This end piece joins a pool cleaner's floating hose to its outlet tube, and must go on and off by hand yet hold 100 N when the cleaner is hauled out by the hose. From its root, the tube's male end tapers from 38.6 mm by 0.03 mm a mm over 35 mm, and has a groove 0.5 mm deep that starts at 1.2 mm, is at full depth from 2 to 3.2 mm, and fades out at 5.2 mm; the hose, of polyethylene softened with EVA, has a plain end 40.4 mm across and 5 mm long, which starts 33 mm from the root and stays in for good. It lies in chlorinated water and sun, and 50,000 are needed a year.

A permanent joint to the hose calls for the same plastic, so the cuff is LDPE softened with EVA, injection moulded and spin welded to the hose's end. Plain polyethylene turns brittle in the sun, so the grade must have a UV stabiliser. Over the 5 mm seat, 100 N load the weld with less than 0.2 MPa.

The socket follows the tube's taper, 0.03 mm tighter on the radius. Friction alone may slip when wet, so a ring 0.5 mm high stands inside the mouth and clicks into the tube's groove. Its inner flank rises over 2 mm, about 14 degrees. This flank bears when the hose pulls, and still lets go when the cuff is twisted off by hand. The flank toward the mouth rises over 0.8 mm, about 32 degrees. The soft plastic stretches by under 3 % over the ring, on the tube and on the mould's core alike.

The outside swells to 48.6 mm in the middle, which gives a wall of about 5 mm to twist by. A chamfer of 1.2 mm leads the tube in.

The model, in FreeCAD:

```python
"""Female cuff. z runs up the tube's axis toward the hose; the root of the tube's male end, and with it the cuff's mouth, is at z = 373."""

import FreeCAD as App
import Part
from FreeCAD import Vector

CUFF_Z = 373
CUFF_R = 19.3
CUFF_CONE = 0.015
CUFF_GRIP = 0.03
CUFF_RING = [(1.2, 0), (2, 0.5), (3.2, 0.5), (5.2, 0)]
HOSE_BORE_R = 19
HOSE_WALL = 1.2
HOSE_RIBS_Z = 411
HOSE_STUB = 5  # the plain ends, on which the cuffs are welded
HOSE_Z = HOSE_RIBS_Z - HOSE_STUB
FEMALE_CUFF = [(23.2, CUFF_Z), (24.3, 394), (22.6, HOSE_RIBS_Z)]


def cuff_line(mouth, length, less=0):
    """The tube's taper with its groove in half section, so far up from the cuff's mouth; the cuff's socket is so much tighter, and the groove becomes its ring."""
    return [(CUFF_R - CUFF_CONE * up - deep - less, mouth + up) for up, deep in [(0, 0), *CUFF_RING, (length, 0)]]


def figure(*runs):
    """A closed face: a point is a corner, and a list of points a smooth curve through them."""
    runs = [run if isinstance(run, list) else [run] for run in runs]
    runs = [[Vector(r, 0, z) for r, z in run] for run in runs]
    edges = []
    for run, following in zip(runs, runs[1:] + runs[:1]):
        if len(run) > 1:
            curve = Part.BSplineCurve()
            curve.interpolate(run)
            edges.append(curve.toShape())
        edges.append(Part.LineSegment(run[-1], following[0]).toShape())
    return Part.Face(Part.Wire(edges))


stub, (mouth, *socket) = HOSE_BORE_R + HOSE_WALL, cuff_line(CUFF_Z, HOSE_Z - CUFF_Z, CUFF_GRIP)
profile = figure((mouth[0] + 1.2, CUFF_Z), FEMALE_CUFF, (stub + 0.5, HOSE_RIBS_Z), (stub + 0.02, HOSE_RIBS_Z - 1), (stub - 0.03, HOSE_Z), *socket[::-1])
cuff = profile.revolve(Vector(0, 0, 0), Vector(0, 0, 1), 360)

result = cuff
Part.show(result)
```
